- Job: closes the nose of a small road robot, ties its two side walls together and carries the obstacle sensing.
- Datum: x from the centreline, y rearward from the bumper's front face, z from the road.
- Side walls: inner faces at x = ±161, joined to it for good. Their top flanges reach in to x = ±133.
- Deck above: underside at z = 251.5. M5 screws at x = ±30, y = 36; M4 at x = ±55, y = 11.
- Two M18 sensors at x = ±127, z = 181.
- Rubber safety edge, 32 high, centred on z = 230: M4 studs at x = 0 and ±120, a 10 mm cable boss at x = 70.
- A castor swings full circle behind and through it: swivel at y = 117, trail 45, tyre 220 × 65.
- Load: up to 1,100 N upward at the M5 screws, when reversing over a 20 mm edge.
- Outdoors, wet. 40 a year.

The piece needs a flat face for sensors and safety edge, a ledge under the deck, and a gap for the castor. One bend in 2 mm 5052 sheet gives all three: a face from z = 150 to 251.5 and a 46 mm flange.

The forward-pointing tyre crosses the face about 195 mm above the road, so the arch is 210 high. It narrows from 220 wide at the foot to 140, which leaves metal for the sensors on both sides and a band right across behind the safety edge.

Above the arch, face and flange work as an angle beam. With 550 N at each M5 nut, 131 mm from the side wall, the moment is 72 N m, or about 80 MPa against a yield of 193.

The flange stops at x = ±131, and the face's top corners are cut away, to pass the side walls' flanges. Flange holes take press nuts, and are drilled after welding so that they match the deck.

The part in CadQuery (millimetres):

```python
"""Bumper. It joins the side walls' front ends under the nose, and holds the safety edge and the obstacle sensors clear of all that the castor sweeps.

The origin is on the road under the drive axle, and y runs to the rear: the bumper's front face, the brief's y = 0, lies at y = -662 here."""

import cadquery as cq

SIDES = (-1, 1)
CLEAR = {3: 3.4, 4: 4.5, 5: 5.5, 6: 6.6, 8: 8.4}  # clearance holes
PRESS_NUT = {4: (5.4, 7.9, 2), 5: (6.4, 8.7, 2), 6: (8.75, 11, 4)}  # hole, body, height
THIN, THIN_R = 2, 2  # sheet and its inner bend radius
THICK, THICK_R = 2.5, 3
M18_HOLE = 18.3
BOX_X = 163
SIDE_T = 2
DECK_TOP = 254
BOX_TOP = DECK_TOP - THICK
BOX_IN = BOX_X - SIDE_T
LIP, RELIEF = 30, 2  # flanges under the deck
HORN_Y = -662
BUMPER_LIP = 46  # its flange lies under the deck's front edge, which is flush with its face
BUMPER_LOW, BUMPER_ARCH = 150, (110, 70, 210)  # the arch clears the castor: half width below and above, height
EDGE_Z = 230
EDGE_STUD_XS = (-120, 0, 120)
EDGE_LEAD, EDGE_BOSS = (70, -598), (10, 8)  # where its lead passes the deck; its cable boss: across, long
NOSE_ROW = HORN_Y + BUMPER_LIP - 10  # the nuts in the bumper's flange
SONAR_X, SONAR_Z = 127, 181
HOOD_SCREW_AT = 7
HOOD_FRONT = HORN_Y + 18
HOOD_SCREWS_FRONT = [(s * 55, HOOD_FRONT - HOOD_SCREW_AT) for s in SIDES]
NOSE_ROW_SCREWS = [(s * 30, NOSE_ROW) for s in SIDES]

NOTCH_X, NOTCH_Z = BOX_X - LIP - RELIEF, BOX_TOP - SIDE_T - THICK_R  # where a cross wall gives way to the sides' flanges

# the bent sheet: flange and front wall
bumper = (
    cq.Workplane("YZ", origin=(-BOX_IN, 0, 0))
    .polyline([
        (HORN_Y + BUMPER_LIP, BOX_TOP),
        (HORN_Y, BOX_TOP),
        (HORN_Y, BUMPER_LOW),
        (HORN_Y + THIN, BUMPER_LOW),
        (HORN_Y + THIN, BOX_TOP - THIN),
        (HORN_Y + BUMPER_LIP, BOX_TOP - THIN),
    ])
    .close()
    .extrude(2 * BOX_IN)
)
bumper = bumper.edges("|X and <Y and >Z").fillet(THIN_R + THIN)
bumper = bumper.edges(
    cq.selectors.NearestToPointSelector((0, HORN_Y + THIN, BOX_TOP - THIN))
).fillet(THIN_R)

notches = (
    cq.Workplane("XY", origin=(0, HORN_Y, NOTCH_Z))
    .pushPoints([(s * (NOTCH_X + LIP), 0) for s in SIDES])
    .box(2 * LIP, 3 * BUMPER_LIP, LIP, centered=(True, True, False))
)

foot, top, height = BUMPER_ARCH
front = cq.Workplane("XZ", origin=(0, HORN_Y, 0))
arch = (
    front.polyline([(-foot, BUMPER_LOW), (foot, BUMPER_LOW), (top, height), (-top, height)])
    .close()
    .extrude(-THIN)
    .edges("|Y and >Z")
    .fillet(20)
)

bumper = (
    bumper.cut(notches)
    .cut(arch)
    # sensors, safety edge and its lead
    .copyWorkplane(cq.Workplane("XZ", origin=(0, HORN_Y, 0)))
    .pushPoints([(s * SONAR_X, SONAR_Z) for s in SIDES])
    .circle(M18_HOLE / 2)
    .cutBlind(-THIN)
    .pushPoints([(x, EDGE_Z) for x in EDGE_STUD_XS])
    .circle(CLEAR[4] / 2)
    .cutBlind(-THIN)
    .pushPoints([(EDGE_LEAD[0], EDGE_Z)])
    .circle((EDGE_BOSS[0] + 1) / 2)
    .cutBlind(-THIN)
    # press nuts in the flange
    .copyWorkplane(cq.Workplane("XY", origin=(0, 0, BOX_TOP)))
    .pushPoints(NOSE_ROW_SCREWS)
    .circle(PRESS_NUT[5][0] / 2)
    .cutBlind(-THIN)
    .pushPoints(HOOD_SCREWS_FRONT)
    .circle(PRESS_NUT[4][0] / 2)
    .cutBlind(-THIN)
)

result = bumper
```
